Below a pallet conveyor, a cross shaft carries swinging feelers. This part holds the shaft's rear end on the side rail of a welded frame. Sizes are from the shaft's axis.

- The shaft is 19.9 mm in diameter and located lengthwise at its other end. The frame's width may be out by several millimetres. The shaft must not turn or slide in use.
- The side rail is an 8 mm steel flat whose top edge lies 35.5 mm below the axis. It offers M6 threads at ±13 mm, 47 and 81 mm down. The part lies on its outer face.
- A stop lever sits on the shaft just inboard. Its 5 mm dowel must be held against turning, 14 mm upstream and 17 mm above the axis.
- The load is about 40 N, plus knocks from the feelers.
- Four a year.

The uncertain frame width settles the main feature: the 20 mm bore goes right through, so the shaft can come to lie where it will. An M5 set screw then clamps it from the top edge, where a key reaches it. The bore's inboard edge has a 0.5 mm chamfer to lead the shaft in.

A flat plate is enough, since shaft and screws lie in one plane. It is laser-cut from 9.53 mm S235, then drilled and zinc-plated. That thickness leaves over 2 mm of steel on each side of the M5 thread in its edge.

The plate is 72 mm wide and reaches 94 mm below the axis, 13 mm past the lower screws. The dowel hole is 5.2 mm, free enough for the lever to find it during assembly. The upper corners are rounded to 25 mm.

The part in CadQuery (millimetres):

```python
"""Rear lower bracket."""

from math import cos, radians, sin
import cadquery as cq

REAR = 1
PLATE_T = 9.53
CLEAR = {3: 3.4, 4: 4.5, 5: 5.5, 6: 6.6}  # ISO 273 medium
LEAD_IN = 0.5
SHAFT_D = 20
BRACKET_W, BRACKET_NOSE, BRACKET_R = 72, 30, 25
LOWER_TAIL = 94
LOWER_SCREWS = [(x * 13, z) for x in (-1, 1) for z in (47, 81)]
ROD_ANGLE = 40
DOWEL_D = 5
DOWEL_ARM = 22
DOWEL_HOLE_D = DOWEL_D + 0.2


def bracket_plate(tail, screws):
    return (
        cq.Workplane("XY")
        .box(BRACKET_W, BRACKET_NOSE + tail, PLATE_T, centered=(True, False, False))
        .translate((0, -BRACKET_NOSE, 0))
        .edges("|Z and <Y").fillet(BRACKET_R)
        .edges("|Z and >Y").fillet(2)
        .faces(">Z").workplane(origin=(0, 0, PLATE_T))
        .pushPoints(screws).hole(CLEAR[6])
    )


def dowel_point(side):
    """In a lower bracket, whose Y points down and whose Z points inboard."""
    return (-side * DOWEL_ARM * sin(radians(ROD_ANGLE)), -DOWEL_ARM * cos(radians(ROD_ANGLE)))


cross_hole = (
    cq.Workplane("XZ", origin=(0, -BRACKET_NOSE, PLATE_T / 2))
    .circle(5 / 2)
    .extrude(-BRACKET_NOSE)
)

result = (
    bracket_plate(LOWER_TAIL, LOWER_SCREWS)
    .faces(">Z").workplane(origin=(0, 0, PLATE_T))
    .cskHole(SHAFT_D, SHAFT_D + 2 * LEAD_IN, 90)
    .faces(">Z").workplane(origin=(0, 0, PLATE_T))
    .pushPoints([dowel_point(REAR)]).hole(DOWEL_HOLE_D)
    .cut(cross_hole)
)
```
